This is the spindle end of a floating tapping chuck, 2,000 a year, with an HSK-A63 shank and flange to ISO 12164-1, loaded with 60 N m, 300 N and 20 bar of coolant. Measured from the gauge face toward the tap, a 12 mm coolant pipe with a 15 x 1.5 mm collar between two 12x2 O-rings sits under a 10 mm long M18x1 nut that tightens on a shoulder at 20 mm, and a hollow M6x0.75 screw seats at 34 mm over a 5x1 O-ring on its 5 mm neck. A 21 mm shank starts at 34.5 mm and floats 0.5 mm each way on 4 mm balls (radius 10.5 mm, rows at 39, 43 and 47 mm, three per row, the first 37° from the shallow drive slot), its 29 mm head starts at 56 mm, and a shoulder at 49 mm stops a sleeve stepped from 33.1 to 34.2 mm inside and seats a spring of 29.3 mm bore.

The standard fixes the taper, flange, vee, slots and clamping room, so the work lies ahead of the flange. Taper and ball tracks must be hard, which calls for 16MnCr5, carburised and ground. The blank is forged, because the flange is nearly twice the neck's diameter.

The neck is 33.7 mm: it clears the sleeve's skirt by 0.25 mm a side and still catches its inner step by 0.3 mm. The barrel beyond it is 28.8 mm, to pass inside the spring. All three ball rows are centred behind the 49 mm shoulder, where 4.3 mm of wall backs the tracks. The barrel has only 1.9 mm there.

The barrel ends at 55.3 mm, 0.7 mm short of the shank's head, so the float stops on the bore's floor at 34 mm and not on the thin rim. The O-ring glands, 15.3 and 6.6 mm, squeeze their rings 17.5 and 20%. A groove at the bore's floor lets the grinding wheel and hone run out.

The model, in build123d:

```python
"""Body. z = 0 is the gauge face and +z points to the spindle, so depths toward the tap are negative."""

from math import radians, tan
from build123d import *

TAPER_D, TAPER_GAUGE, TAPER_RATIO, TAPER_L, TAPER_END_R = 48.01, 6.3, 9.98, 32, 1.2
ROOT_D, ROOT_W, ROOT_RAMP, ROOT_R = 47.6, 1.9, 0.5, 0.6  # grinding relief at the taper's root
FLANGE_D, FLANGE_L, FLANGE_CHAMFER = 63, 26, 0.7
VEE_Z, VEE_ROOT_D, VEE_ROOT_W, VEE_KNEE_D, VEE_ANGLE = -18, 55, 3.75, 57.8, 60
DOG_W, DOG_DEPTHS, DOG_FLANK, DOG_R, DOG_FLOOR_R = 12.54, (6, 10), 18.11, 2.88, 1
KEY_WIDTHS, KEY_FLOOR, KEY_END = (16, 18), 26.5, -5
ACCESS_D, ACCESS_Z = 7.5, 9
NOTCH_AT, NOTCH_R = 20, 8  # index notch
CHIP_D, CHIP_Z, CHIP_DEPTH = 10, -7, 7.6  # data chip bore
MOUTH_D, HOLLOW_D, HOLLOW_FLOOR = 34, 40, -10  # room for the gripper
CLAMP_Z, CLAMP_ANGLE, HOLLOW_RAMP = 18.13, 30, 5  # clamping shoulder
CLAMP_RISE = (HOLLOW_D - MOUTH_D) / 4 * tan(radians(CLAMP_ANGLE))
FACING = 37
NECK_D, NECK_END, NECK_R = 33.7, -49, 1.5
BARREL_D, BARREL_END, BORE_FLOOR = 28.8, -55.3, -34
BREAK, FLOOR_R, DRILL_ANGLE = 0.3, 0.5, 118  # broken edges, the corners of milled floors, drill points
RELIEF = 0.6
RELIEF_W = 1
PIPE_COLLAR_T = 1.5
PIPE_ROOM_D = 13
NUT_D = 18
NUT_L = 10
NUT_RELIEF_D = 18.4
NUT_RELIEF_W = 2
GLAND_D = 15.3
GLAND_W = 2.4
NUT_Z = HOLLOW_FLOOR - NUT_L
PIPE_Z = NUT_Z - 2 * GLAND_W - PIPE_COLLAR_T
PIPE_FLOOR = PIPE_Z - BREAK
STUD_D = 6
STEM_GLAND_D = 6.6
STEM_GLAND_W = 1.4
SOCKET_D = 21
LOCK_ANGLES = range(0, 360, 120)
DRIVE_BALL = 4
DRIVE_ANGLES = LOCK_ANGLES
TRACK_D = 4.2
TRACK_PLAY = 0.04
TRACK_DEPTH = 19.5
DRIVE_R = SOCKET_D / 2
TRACK_OFFSET = (TRACK_D - DRIVE_BALL - TRACK_PLAY) / 2


def taper_d(z):
    return TAPER_D - (z - TAPER_GAUGE) / TAPER_RATIO


def vee_half(d):
    return VEE_ROOT_W / 2 + (d - VEE_KNEE_D) / 2 * tan(radians(VEE_ANGLE / 2))


def drill_point(d):
    return d / 2 / tan(radians(DRILL_ANGLE / 2))


def turned(*corners, mode=Mode.ADD):
    """Revolves a half section of corners (diameter, z) or (diameter, z, fillet radius)."""
    with BuildSketch() as section:
        with BuildLine():
            Polyline([(d / 2, z) for d, z, *_ in corners], close=True)
        make_face()
        for d, z, radius in (c for c in corners if len(c) == 3):
            fillet(section.vertices().sort_by_distance((d / 2, z))[0], radius)
    revolve(Plane.XZ * section.sketch, Axis.Z, mode=mode)


def radial(angle, r, z):
    """The plane that looks outward at this angle, r from the axis; its y is the axis."""
    return Plane(Rot(0, 0, angle) * Pos(r, 0, z) * Plane.YZ.location)


def cross_holes(d, z, angles, floor=0, pointed=False):
    """Radial holes down to r = floor, which a pointed drill reaches with its tip."""
    with BuildPart() as drill:
        turned((0, 0), (d, drill_point(d) if pointed else 0), (d, FLANGE_D), (0, FLANGE_D))
    with Locations([radial(angle, floor, z) for angle in angles]):
        add(drill.part, mode=Mode.SUBTRACT)


def milled_slot(floor, length, width, rotation=0):
    """Cuts a round-ended slot down to the plane floor."""
    with BuildPart() as cutter:
        with BuildSketch():
            SlotOverall(length, width, rotation=rotation)
        extrude(amount=FLANGE_D)
        fillet(cutter.edges().group_by(Axis.Z)[0], FLOOR_R)
    add(floor * cutter.part, mode=Mode.SUBTRACT)


knee, rim = vee_half(VEE_KNEE_D), vee_half(FLANGE_D)
c, gland = FLANGE_CHAMFER, BORE_FLOOR + STEM_GLAND_W
with BuildPart() as body:
    # taper, flange, neck and barrel
    turned((0, TAPER_L), (taper_d(TAPER_L), TAPER_L, TAPER_END_R), (taper_d(ROOT_W + ROOT_RAMP), ROOT_W + ROOT_RAMP),
           (ROOT_D, ROOT_W), (ROOT_D, 0, ROOT_R),
           (FLANGE_D - 2 * c, 0), (FLANGE_D, -c), (FLANGE_D, c - FLANGE_L), (FLANGE_D - 2 * c, -FLANGE_L),
           (NECK_D, -FLANGE_L, NECK_R), (NECK_D, NECK_END), (BARREL_D, NECK_END, FLOOR_R),
           (BARREL_D, BARREL_END + BREAK), (BARREL_D - 2 * BREAK, BARREL_END), (0, BARREL_END))
    # the gripper's vee
    turned((FLANGE_D, VEE_Z + rim), (VEE_KNEE_D, VEE_Z + knee), (VEE_ROOT_D, VEE_Z + knee),
           (VEE_ROOT_D, VEE_Z - knee), (VEE_KNEE_D, VEE_Z - knee), (FLANGE_D, VEE_Z - rim), mode=Mode.SUBTRACT)
    # clamping room
    turned((0, TAPER_L), (MOUTH_D + 2 * c, TAPER_L), (MOUTH_D, TAPER_L - c), (MOUTH_D, CLAMP_Z + CLAMP_RISE),
           (HOLLOW_D, CLAMP_Z - CLAMP_RISE, TAPER_END_R), (HOLLOW_D, HOLLOW_RAMP), (MOUTH_D, 0),
           (MOUTH_D, HOLLOW_FLOOR, TAPER_END_R), (0, HOLLOW_FLOOR), mode=Mode.SUBTRACT)
    # nut thread and pipe gland
    turned((0, HOLLOW_FLOOR), (NUT_D, HOLLOW_FLOOR), (NUT_D, NUT_Z + NUT_RELIEF_W),
           (NUT_RELIEF_D, NUT_Z + NUT_RELIEF_W), (NUT_RELIEF_D, NUT_Z), (GLAND_D + BREAK, NUT_Z),
           (GLAND_D, NUT_Z - BREAK), (GLAND_D, PIPE_Z), (PIPE_ROOM_D, PIPE_Z), (PIPE_ROOM_D, PIPE_FLOOR),
           (0, PIPE_FLOOR), mode=Mode.SUBTRACT)
    # the hollow screw's thread and gland, and the shank's guide
    turned((0, PIPE_FLOOR), (STUD_D, PIPE_FLOOR), (STUD_D, gland), (STEM_GLAND_D, gland), (STEM_GLAND_D, BORE_FLOOR + BREAK),
           (STEM_GLAND_D + 2 * BREAK, BORE_FLOOR), (SOCKET_D + RELIEF, BORE_FLOOR),
           (SOCKET_D + RELIEF, BORE_FLOOR - RELIEF_W), (SOCKET_D, BORE_FLOOR - RELIEF_W),
           (SOCKET_D, BARREL_END + BREAK), (SOCKET_D + 2 * BREAK, BARREL_END), (0, BARREL_END), mode=Mode.SUBTRACT)
    # tracks of the drive balls
    with BuildPart(mode=Mode.PRIVATE) as track:
        turned((0, 0), (TRACK_D, 0), (TRACK_D, TRACK_DEPTH), (0, TRACK_DEPTH + drill_point(TRACK_D)))
    with Locations([Rot(0, 0, a + FACING) * Pos(DRIVE_R - TRACK_OFFSET, 0, BARREL_END) for a in DRIVE_ANGLES]):
        add(track.part, mode=Mode.SUBTRACT)
    for angle, depth, width in zip((0, 180), DOG_DEPTHS, KEY_WIDTHS):
        # dog slot, its flanks rounded into the taper
        with BuildPart(mode=Mode.PRIVATE) as dog:
            with BuildSketch(Plane.XY.offset(TAPER_L - depth)) as plan:
                Rectangle(FLANGE_D / 2, DOG_W, align=(Align.MIN, Align.CENTER))
                with Locations((DOG_FLANK + DOG_R, 0)):
                    Rectangle(FLANGE_D / 2, MOUTH_D, align=(Align.MIN, Align.CENTER))
                fillet(plan.vertices().sort_by_distance((DOG_FLANK, 0))[:2], DOG_R)
            extrude(amount=TAPER_L)
            fillet(dog.edges().group_by(Axis.Z)[0], DOG_FLOOR_R)
        add(dog.part, rotation=(0, 0, angle), mode=Mode.SUBTRACT)
        # slot for the tool changer's key
        milled_slot(radial(angle, KEY_FLOOR, -FLANGE_L), 2 * (FLANGE_L + KEY_END), width, 90)
    # index notch
    milled_slot(radial(180, NOTCH_AT, -FLANGE_L) * Pos(-NOTCH_AT - NOTCH_R, 0), 2 * (FLANGE_L + KEY_END), 2 * NOTCH_R, 90)
    cross_holes(ACCESS_D, ACCESS_Z, (0, 180))
    cross_holes(CHIP_D, CHIP_Z, [270], FLANGE_D / 2 - CHIP_DEPTH, pointed=True)

result = body.part
```
